- Job: a watertight wall across a small aluminium boat, between the electronics room and the battery room.
- Datum: centreline, at the deck's underside.
- Hull inside at this place: 368 mm to each side at the deck, 275 mm to each side at 230 mm down, and a keel 330 mm down. All faces are flat.
- Three leads cross it, 150, 200 and 250 mm to port and 58 mm down. Each runs through a cable seal in a threaded ring, 28 mm outside, M16 x 1.5.
- An equipment tray, 380 mm wide, ends on the aft face with its floor 236 mm down. It brings up to 220 N in a slam.
- Worst load: one room full of sea water to the deck, the other dry.
- Salt air and bilge water.
- One a year.

The wall must close the whole section, so its outline is the hull's inside and it has no drain holes. I cut it by laser from 4 mm 5052-H32, which welds to the shell all round and needs no tooling for a single piece.

Flooding to the deck gives 1025 x 9.81 x 0.33 = 3.3 kPa at the keel. Take that over the full height, on a strip simply held at deck and keel: 0.0033 x 330²/8 = 45 N mm per mm of width. On 4 mm plate that is 17 MPa, well under the 65 MPa or so at which welded 5052 yields. No stiffeners are needed.

The three lead holes are 18 mm. They clear the M16 seals and leave a land 5 mm wide under each 28 mm ring for its weld. They sit high, so a partly flooded room doesn't reach them at once.

CAD program (CadQuery, mm):

```python
"""Mid bulkhead."""

from math import radians, tan
import cadquery as cq


def mirrored(half):
    """A whole outline from its starboard half."""
    return [*half, *((-x, y) for x, y in half[::-1] if x)]


SKIN = 4
BEAM, DECK_EDGE = 760, 12  # the deck stands out past the inside of the shell
MID_HALF = BEAM / 2 - DECK_EDGE
FLARE, DEADRISE = tan(radians(22)), tan(radians(20))
MID_CHINE = 230  # below the deck
CABLE_WAY = -58  # leads pass bulkheads and frames close under the deck
BOSS_HOLE = 18
MID_GLANDS = (-150, -200, -250)

# The inside of the shell, as (x, z) from the deck's underside
chine_half = MID_HALF - FLARE * MID_CHINE
sheer = (MID_HALF, 0)
chine = (chine_half, -MID_CHINE)
keel = (0, -MID_CHINE - DEADRISE * chine_half)

result = (
    cq.Workplane("XY")
    .polyline(mirrored([sheer, chine, keel]))
    .close()
    .pushPoints([(x, CABLE_WAY) for x in MID_GLANDS])
    .circle(BOSS_HOLE / 2)
    .extrude(SKIN)
)
```
